- One sheet of the inner stator of an eight-pole servo motor with twelve coils. The stack is 105 mm long.
- Coils come ready wound on bobbins and slide on from outside, toward the axis. Each bobbin's opening is 15.1 mm wide, and its inner cheek needs a flat seat 50.8 mm from the axis.
- A yoke ring is then shrunk over the stack. It has twelve notches, 15.06 mm wide, with their floors 71.38 mm from the axis.
- The rotor inside is 96.8 mm in diameter and needs a running gap of 0.8 mm.
- Top speed 3,000 rpm, so the iron sees 200 Hz. Peak torque 71.1 N m.
- The bore must be true before the yoke goes on.
- 1,260,000 sheets a year.

Coils that arrive from outside need teeth that are open outward, so the teeth must be joined at the bore. Bridges 0.6 mm wide do that, and one punch then makes the whole 98.4 mm bore. They cost some flux: 0.6 mm at about 2 T against a 15 mm tooth at 1.5 T, or 11 % for the two beside each tooth. Behind each bridge a 3 mm slot mouth keeps the rest of the tips apart.

The inner ring is twelve-sided outside, which gives every bobbin its flat seat. The teeth are 15 mm wide and end 71.4 mm from the axis, 0.02 mm more than the yoke's notches allow, so the ring grips them.

Electrical steel 0.5 mm thick keeps losses moderate at 200 Hz. Over a million sheets a year call for a progressive die: the bore is pierced first and the teeth are blanked at the next station. The bridge is wider than the sheet is thick, and corners are rounded by 0.3 mm.

The part in CadQuery (millimetres):

```python
"""Star lamination. Thin bridges hold the teeth together round the bore."""

import math

import cadquery as cq

SHEET = 0.5
TEETH = 12
STATOR_BORE_R = 49.2
TOOTH = 15
TOOTH_TIP = 50.8
SLOT_MOUTH = 3
BRIDGE = 0.6
SLOT_CORNER = 0.3
TOOTH_END = 71.4
SLOT_ANGLE = 180 / TEETH

ring = (
    cq.Workplane("XY")
    .polygon(TEETH, 2 * TOOTH_TIP / math.cos(math.pi / TEETH))
    .extrude(SHEET)
    .rotate((0, 0, 0), (0, 0, 1), SLOT_ANGLE)
)
teeth = (
    cq.Workplane("XY")
    .polarArray((TOOTH_END + STATOR_BORE_R) / 2, 0, 360, TEETH)
    .rect(TOOTH_END - STATOR_BORE_R, TOOTH)
    .extrude(SHEET)
)
slots = (
    cq.Workplane("XY")
    .polarArray(STATOR_BORE_R + BRIDGE + 6 / 2, SLOT_ANGLE, 360, TEETH)
    .rect(6, SLOT_MOUTH)
    .extrude(SHEET)
)
bore = cq.Workplane("XY").circle(STATOR_BORE_R).extrude(SHEET)

star = ring.union(teeth).cut(slots).edges("|Z").fillet(SLOT_CORNER).cut(bore)

result = star
```
